- Joins the thin hose of an engraving pen to a workshop air line.
- Line side: a 1/4 NPT male fitting (ASME B1.20.1: 18 threads an inch, taper 1:16), sealed with tape and tightened with spanners. A bought dust plug with 6 mm of the same thread closes the port in storage.
- Hose side, measured from the hose sleeve's front face: M6 × 0.75 female thread for 5.5 mm, then a 9 mm pocket with a 4 mm bore hose. Square-backed ribs grip the hose from outside at 6.5, 9 and 11.5 mm. The sleeve is 9.5 mm across.
- Pressure: 8 bar at most; filtered, oiled air.
- A 1 mm hole in the pen limits the flow.
- Quantity: 5,000 a year.

Spanners on a taper thread call for a hexagon, so the inlet is turned from 17 mm hexagon brass bar and chromed; the bar's own flats take the spanner.

The port is drilled 11.1 mm across and 13 mm deep, and the thread goes 10.5 mm in, so the tool has 2.5 mm to run out. The bore of 12.96 mm is the taper thread's small end. Just inside the chamfered mouth the thread is 13.6 mm across in a 16.5 mm rim, a wall of 1.4 mm. At 8 bar that carries about 4 MPa (0.8 × 6.8 / 1.4).

A 7.4 mm neck, 3.5 mm long, sets the sleeve off from the hexagon. The tail beyond it has the M6 thread and three 5 mm barbs, each 0.5 mm behind a rib of the sleeve, so the hose is locked between them. The 2.8 mm air hole has almost eight times the area of the pen's 1 mm hole.

The model, in FreeCAD:

```python
"""Inlet. The port's mouth is at z = 0, and the hose sleeve's front face meets the end of the neck at z = 19.5 (INLET_L)."""

import FreeCAD as App
import Part
from FreeCAD import Vector
from math import copysign, cos, radians, sin, sqrt, tan

EDGE = 0.3                                   # broken edges
CREST = 0.5
RELIEF = 1.5
SLEEVE_THREAD = 6
DRILL_TIP = 0.5 / tan(radians(59))           # length of a 118 degree point for each mm of drill
AIR_D = 2.8
NECK_D = 7.4
SLEEVE_L = 14.5
TAIL_THREAD_L, TAIL_L, TAIL_D, TAIL_TIP_D = 5.5, SLEEVE_L, 4.4, 3.8   # the short thread is stronger than the tail, and leaves 9 for the hose
BARB_D = 5
TEETH, TOOTH_PITCH, TOOTH_GAP, TOOTH_LAND, BARB_LAG = 3, 2.5, 1, 0.2, 0.5   # of ribs and barbs alike
INLET_AF, INLET_HEX_END, INLET_L, RIM_D, RIM_L = 17, 16, 19.5, 16.5, 2
NPT_MOUTH_D = 13.62
NPT_TAPER = 1 / 16
NPT_L, NPT_DRILL, NPT_DRILL_L = 10.5, 11.1, 13
NPT_D = round(NPT_MOUTH_D - NPT_TAPER * NPT_L, 2)   # the thread is cut tapered; the port is drawn plain, at its small end


def threaded(d, z, length):
    """Rows of an outside thread that starts at z, with its chamfer, and ends in a relief."""
    root, way = d - 2 * CREST, 1 if length > 0 else -1
    return [(root, z), (d, z + way * CREST), (d, z + length - way * RELIEF), (root, z + length - way * RELIEF), (root, z + length)]


def saw_teeth(root, crest, z):
    """Rows of the teeth that follow z: each has a gap, a square back that holds the hose, a land, and a ramp that lets it in."""
    backs = [z + TOOTH_GAP + k * TOOTH_PITCH for k in range(TEETH)]
    return [row for back in backs for row in ((root, back - TOOTH_GAP), (root, back), (crest, back), (crest, back + TOOTH_LAND))]


def tail(z):
    """Rows of the hose tail behind a neck that ends at z."""
    start = z + TAIL_THREAD_L
    return [(NECK_D, z - EDGE), (NECK_D - 2 * EDGE, z), *threaded(SLEEVE_THREAD, start, -TAIL_THREAD_L)[::-1],
            *saw_teeth(TAIL_D, BARB_D, start + BARB_LAG), (TAIL_TIP_D, z + TAIL_L)]


def drilled(d, mouth, end):
    """Rows of a drilled hole, from its point to its mouth; end is where the full diameter stops."""
    return [(0, end + copysign(d * DRILL_TIP, end - mouth)), (d, end), (d, mouth)]


def turned(rows):
    """The solid between an outline, given as rows of diameter and z, and the axis."""
    rows = [(0, rows[0][1])] * (rows[0][0] > 0) + rows + [(0, rows[-1][1])] * (rows[-1][0] > 0)
    points = [Vector(d / 2, 0, z) for d, z in rows]
    outline = Part.makePolygon(points + points[:1])
    return Part.Face(outline).revolve(Vector(0, 0, 0), Vector(0, 0, 1), 360)


INLET_ROUND = 2 * INLET_AF / sqrt(3) + 0.4   # just clear of the corners
INLET_BEVEL = (INLET_ROUND - RIM_D) / 2 * tan(radians(20))
INLET_FRONT = [(RIM_D - 2 * CREST, 0), (RIM_D, CREST), (RIM_D, RIM_L), (INLET_ROUND, RIM_L + INLET_BEVEL)]
INLET_REAR = [(INLET_ROUND, INLET_HEX_END - INLET_BEVEL), (RIM_D, INLET_HEX_END), (NECK_D, INLET_HEX_END), *tail(INLET_L)]

corner_r = INLET_AF / sqrt(3)
corners = [Vector(corner_r * cos(radians(a)), corner_r * sin(radians(a)), 0) for a in range(0, 360, 60)]
hexagon = Part.Face(Part.makePolygon(corners + corners[:1]))

result = hexagon.extrude(Vector(0, 0, INLET_L + TAIL_L))
result = result.common(turned(INLET_FRONT + INLET_REAR))
result = result.cut(turned(drilled(NPT_DRILL, 0, NPT_DRILL_L)))
result = result.cut(Part.makeCylinder(NPT_D / 2, NPT_L))
result = result.cut(Part.makeCylinder(AIR_D / 2, INLET_L + TAIL_L))
result = result.removeSplitter()
Part.show(result)
```
